Visitors see and touch this cover on the front of a robot's left thigh; it bears only its own weight and knocks. The datum is the hip pitch axis in the leg's middle plane: x outward, y backward, z up, with the knee at z −375. A rear cover meets it at y 0. Four M3 spacers end at y −14: x −64 and 77 at z −130, x −45 and 53 at z −285. The knee drive, 120 mm in diameter, lies round the x axis, and its 91 mm cap ends at x 89 and should stay visible. Inboard of about x 34 and above z −110, a separate dark liner fills the thigh. With the leg straight, the shin's tongue rises in front of the knee to z −346, 44 mm wide at its foot and 21 at its top. 500 a year, white.

At 500 a year over several years a mould pays its way, and it forms the lip, lands and ribs that a drawn sheet would lack. I use PC-ABS, tough against knocks and easy to paint, with a 2.5 mm wall.

The mould opens forward, so the flanks lean 3° from the seam. The screws lie across that pull; slides form their countersunk holes, and flat lands inside bear on the spacers. A 2 mm lip along the seam keeps the halves flush. The broad front is nearly flat and would drum, so three ribs 6 mm high cross it at z −160, −210 and −260.

Its half of a 93.5 mm opening leaves 1.3 mm round the drive's cap. A large notch at the upper inner side gives way to the liner. At the knee the shell ends in a round cheek of 34 mm radius, with a tapered notch up to z −340 for the shin's tongue.

The model, in CadQuery:

```python
"""Left front thigh shell."""

import math
import cadquery as cq

BOTH = (1, -1)
LEAD = 0.5  # lead-in chamfer
CLEAR = {3: 3.4}
WALL = 2.5
SEAM = 0.5
LAND = 2.5
DRAFT = 1
SUNK_HEAD = 6.72
COUNTERSINK = 7
SHUT_DRAFT = 3  # where steel shuts on steel
LIP_HEIGHT, LIP_INSETS = 2, (1.35, 2.4)  # one half's lip lies in the other's rebate
RIB_HEIGHT, RIB_TIP = 6, 1.3
POST_D = 10
THIGH = 375
CASE_BODY, CASE_STATOR = 100, 91
THIGH_INNER = -19
THIGH_OUTER = 17
THIGH_POST_Z, THIGH_POST_Y, THIGH_STANDOFFS = (-130, -285), -14, {THIGH_INNER: (45, 26), THIGH_OUTER: (60, 36)}
THIGH_RIBS = (-160, -210, -260)
# z, inner and outer x, front and rear y, roundness of the front
THIGH_SKIN = [(-412, -33, 35, -35, 35, 3.4), (-375, -36, 39, -38, 36, 3.4), (-335, -42, 47, -45, 41.5, 3.7), (-295, -48, 56, -53, 49.5, 4), (-240, -55.5, 65.5, -61.5, 62.5, 4.1),
              (-190, -62, 73, -68, 71.5, 4.2), (-150, -66.5, 78.5, -72.5, 74, 4.3), (-110, -70, 84, -76, 76, 4.4), (-50, -72, 91, -78, 79, 4.8), (10, -72, 92, -74, 77, 6),
              (40, -72, 91, -61, 66, 5.5), (58, -70, 86, -44, 44, 5), (68, -62, 74, -26, 26, 5), (72, -50, 56, -10, 10, 5)]
THIGH_NOTCH = [(34.5, 90, 0), (-100, 90, 0), (-100, -106, 0), (-36, -116, 55), (14, -72, 110), (34.5, -10, 130)]
KNEE_CHEEK, KNEE_NOTCH = 34, (38, 35)
FAR = 500


def outline(corners):
    """A polygon of (u, v, corner radius)."""
    points = [(u, v) for u, v, _ in corners]
    sketch = cq.Sketch().polygon([*points, points[0]])
    for u, v, radius in corners:
        if radius:
            sketch = sketch.vertices(cq.selectors.NearestToPointSelector((u, v, 0))).fillet(radius).reset()
    return sketch


def even(rows, count):
    """Rows at even steps, on curves that pass through the given ones and never overshoot them."""
    steps = [math.hypot(b[0] - a[0], max(abs(v - u) for u, v in zip(a[1:5], b[1:5]))) for a, b in zip(rows, rows[1:])]
    rates = [[(v - u) / h for u, v in zip(a, b)] for a, b, h in zip(rows, rows[1:], steps)]
    slopes = [rates[0], *([2 * p * q / (p + q) if p * q > 0 else 0 for p, q in zip(a, b)] for a, b in zip(rates, rates[1:])), rates[-1]]
    run, out = [0], []
    for h in steps:
        run.append(run[-1] + h)
    for s in (run[-1] * i / (count - 1) for i in range(count)):
        k = min(sum(r <= s for r in run), len(steps)) - 1
        t, h = (s - run[k]) / steps[k], steps[k]
        out.append([(1 + 2 * t) * (1 - t) ** 2 * a + t * (1 - t) ** 2 * h * p + t * t * (3 - 2 * t) * b + t * t * (t - 1) * h * q
                    for a, b, p, q in zip(rows[k], rows[k + 1], slopes[k], slopes[k + 1])])
    return out


def inset_rows(rows, wall=0.0):
    """Even rows, drawn in by a wall; they then run past the lower end, which isn't shut."""
    stations, fine = even(rows, 2 * len(rows) + 4), even(rows, 900)
    if wall:
        z0, z1 = rows[0][0], rows[-1][0]
        low, high = z0 - LEAD, z1 - wall
        for row in stations:
            row[0] = low + (row[0] - z0) * (high - low) / (z1 - z0)
            near = [(f, math.sqrt(max(wall**2 - (f[0] - row[0]) ** 2, 0))) for f in fine if abs(f[0] - row[0]) <= wall + 1e-6]
            row[1:5] = [way * max(way * f[i] + inset for f, inset in near) for i, way in zip(range(1, 5), BOTH * 2)]
    return stations


def arch(row, foot, tilt=0, count=16):
    """One row as an arch that stands on the seam, and leans in from it by the draft."""
    z, *ends, front, _, full = row
    depth = -front - foot
    lean, points = depth * math.tan(math.radians(SHUT_DRAFT)), []
    for k in range(count + 1):
        u, v = math.cos(math.pi * k / count), math.sin(math.pi * k / count)
        r = (abs(u) ** full + abs(v) ** full) ** (-1 / full)
        along = (abs(ends[u > 0]) - lean * r * v) * r * u
        points.append(cq.Vector(along, -(foot + depth * r * v), z + tilt * lean * r * v))
    ways = [cq.Vector(-lean, -s * depth, s * tilt * lean) * (math.pi / count) for s in BOTH]
    return cq.Edge.makeSpline(points, tangents=ways, parameters=list(range(count + 1)), scale=False)


def half_skin(rows, wall=0.0):
    """The solid on the front side of the seam; its shut upper end has draft. With a wall: the room inside it, which reaches past the seam."""
    stations = inset_rows(rows, wall)
    tilts = [-max(1 - k / 4, 0) for k in reversed(range(len(stations)))]
    arches = [arch(row, -LEAD if wall else SEAM / 2, tilt) for row, tilt in zip(stations, tilts)]
    return cq.Solid.makeLoft([cq.Wire.assembleEdges([curve, cq.Edge.makeLine(curve.endPoint(), curve.startPoint())]) for curve in arches])


def ribs(rows, heights, count=10):
    """Across the inside of a shell's crown; they run out into its flanks."""
    made, root = [], RIB_TIP / 2 + 20 * math.tan(math.radians(DRAFT))
    fine = even(rows, 900)
    for z in heights:
        curve = arch(min(fine, key=lambda row: abs(row[0] - z)), 0)
        profiles = []
        for k in range(count + 1):
            x, y, _ = curve.positionAt(0.22 + 0.56 * k / count).toTuple()
            tip = y + (WALL + RIB_HEIGHT) * (1 - (2 * k / count - 1) ** 4)
            profiles.append(cq.Wire.makePolygon([(x, tip, z - RIB_TIP / 2), (x, tip, z + RIB_TIP / 2), (x, tip - 20, z + root), (x, tip - 20, z - root)], close=True))
        made.append(cq.Solid.makeLoft(profiles))
    return made


def seam_outline(rows, inset):
    """The room inside an inset, as high as the lip."""
    stations = inset_rows(rows, inset)
    left, right = ([(row[k], row[0]) for row in stations] for k in (1, 2))
    return (
        cq.Workplane("XZ", origin=(0, LIP_HEIGHT, 0))
        .spline(left)
        .lineTo(*right[-1])
        .spline(right[-2::-1], includeCurrent=True)
        .close()
        .extrude(LIP_HEIGHT + SEAM / 2)
    )


def land(x, y, z, way, length):
    """The flat inside a moulded shell that bears on a standoff; it has draft along y."""
    end, profiles = x + way * length, []
    for level in (y + POST_D / 2, -150):
        r = (y - level) * math.tan(math.radians(DRAFT))
        u0, u1 = end - r * way, end + 30 * way
        v0, v1 = z - POST_D / 2 - r, z + POST_D / 2 + r
        profiles.append(cq.Wire.makePolygon([(u0, level, v0), (u1, level, v0), (u1, level, v1), (u0, level, v1)], close=True))
    return cq.Solid.makeLoft(profiles, ruled=True)


def countersink(x, y, z, way, spacer, length=2 * WALL):
    profile = [(0, -LAND - 1), (CLEAR[3], -LAND - 1), *((d, (d - SUNK_HEAD) / 2) for d in (CLEAR[3], COUNTERSINK)), (COUNTERSINK, length), (0, length)]
    return (
        cq.Workplane("XZ", origin=(x + way * (spacer + LAND), y, z))
        .polyline([(way * depth, d / 2) for d, depth in profile])
        .close()
        .revolve(360, (0, 0, 0), (1, 0, 0))
    )


THIGH_POSTS = [(x, THIGH_POST_Y, z, math.copysign(1, x), length) for x, lengths in THIGH_STANDOFFS.items() for z, length in zip(THIGH_POST_Z, lengths)]

# the skin, rounded about the knee
a = math.pi / 2 - math.acos((KNEE_CHEEK - 200) / THIGH)
side, rise = math.cos(a), math.sin(a)
cheeks = (
    cq.Workplane("YZ")
    .moveTo(KNEE_CHEEK * side, -THIGH + KNEE_CHEEK * rise)
    .lineTo(200 * side, 200 * rise)
    .threePointArc((0, 200), (-200 * side, 200 * rise))
    .lineTo(-KNEE_CHEEK * side, -THIGH + KNEE_CHEEK * rise)
    .threePointArc((0, -THIGH - KNEE_CHEEK), (KNEE_CHEEK * side, -THIGH + KNEE_CHEEK * rise))
    .close()
    .extrude(FAR, both=True)
)
shell = cq.Workplane(obj=half_skin(THIGH_SKIN)).intersect(cheeks)
shell = shell.cut(cq.Workplane("XZ").placeSketch(outline(THIGH_NOTCH)).extrude(90, taper=DRAFT))

# the room inside, but for a land at each standoff and the ribs
room = half_skin(THIGH_SKIN, WALL).cut(*(land(*post) for post in THIGH_POSTS), *ribs(THIGH_SKIN, THIGH_RIBS))
shell = shell.cut(room)
for post in THIGH_POSTS:
    shell = shell.cut(countersink(*post))

# the knee drive's cap shows in this window, up to 3 mm below the skin
cap_circle = (CASE_BODY + CASE_STATOR) / 2
shell = shell.cut(cq.Workplane("YZ", origin=(60, 0, 0)).circle((cap_circle - 2) / 2).extrude(FAR - 60))

width, height = KNEE_NOTCH
knee_notch = outline([(-width / 2 - 8, -THIGH - 10, 0), (width / 2 + 8, -THIGH - 10, 0), (width / 2 - 3, height - THIGH, 9), (-width / 2 + 3, height - THIGH, 9)])
shell = shell.cut(cq.Workplane("XZ").placeSketch(knee_notch).extrude(FAR, both=True))

# the lip along each side of the seam
outer, inner = (seam_outline(THIGH_SKIN, inset) for inset in LIP_INSETS)
lip = outer.cut(inner)
for x, z0, z1 in ((-FAR / 2, -390, -145), (FAR / 2, -390, -62)):
    span = cq.Workplane("XY").box(FAR, FAR, z1 - z0, centered=(True, True, False)).translate((x, 0, z0))
    shell = shell.union(lip.intersect(span))

result = shell
```
